The front end of an optical block sticks out of an oven wall, and its upper half needs a cover that guards a beam-adjusting screw and keeps stray light off. Measured from the centre of the block's front face at the level of its capillary cell, the block is 32 mm wide and ends 75 mm up, the adjusting screw is 33 mm up, and the oven wall lies 11 mm behind; M3 threads enter the block's left side 50 and 69 mm up, 5 mm behind its face. The cell's own door ends 25 mm up, the nearest part of the oven door in front is 13 mm ahead, the door's side wall limits the height to 96 mm up, and the oven's edge and gasket limit the width to 33 mm left and 37 mm right. Only handling loads act on it, and 400 a year are needed.

The cover has to close against three faces of the block, yet come off for alignment. I mill it from black acetal, which blocks light and needs no finish.

Outside it is 68 × 68 × 15 mm. It starts 1 mm above the cell's door and ends flush with the oven wall, with at least 9 mm left to the oven door in front. The door's side wall is 2 mm above the cover, and its gasket 2 mm to the right.

One pocket, milled from behind, fits over the block. It is 32.2 mm wide, so each side has 0.1 mm, and 5 mm remains above the block. Its 3.3 mm corner radius suits a stiff cutter. The front wall is 4 mm thick and covers the adjusting screw.

Two 3.4 mm holes cross the 16.9 mm left wall. M3 × 25 screws then reach about 8 mm into the block. They enter from the side, so the front stays closed.

CAD program (OpenSCAD, mm):

```openscad
// Upper block cover. x runs right, y back and z up. The centre of the block's
// front face, level with the cell, lies at (CELL_X, BENCH_Y, CELL_Z).

$fn = 96;

CELL_X = 53;
CELL_Z = 447;
OVEN_X = 20;
OVEN_Y = 28;
COVER_X = 88;
BENCH_Y = 17;
FLAP = 13;  // y of the cover's front face
SCREW_Y = 22;
eps = 0.01;


// A rectangle with rounded corners, between two coordinates each way.
module oblong(us, vs, r) {
    translate([us[0], vs[0]])
        offset(r) offset(delta = -r)
            square([us[1] - us[0], vs[1] - vs[0]]);
}

// Extrudes a profile, drawn in x and z, between two y coordinates.
module slab(span) {
    translate([0, span[1], 0])
        rotate([90, 0, 0])
            linear_extrude(span[1] - span[0])
                children();
}


difference() {
    slab([FLAP, OVEN_Y])
        oblong([OVEN_X, COVER_X], [CELL_Z + 26, CELL_Z + 94], 1);

    slab([BENCH_Y, OVEN_Y + eps])
        oblong([CELL_X - 32.2 / 2, CELL_X + 32.2 / 2], [CELL_Z, CELL_Z + 80], 3.3);

    // block cover screws
    for (z = [50, 69])
        translate([OVEN_X - eps, SCREW_Y, CELL_Z + z])
            rotate([0, 90, 0])
                cylinder(d = 3.4, h = 18 + eps);
}
```
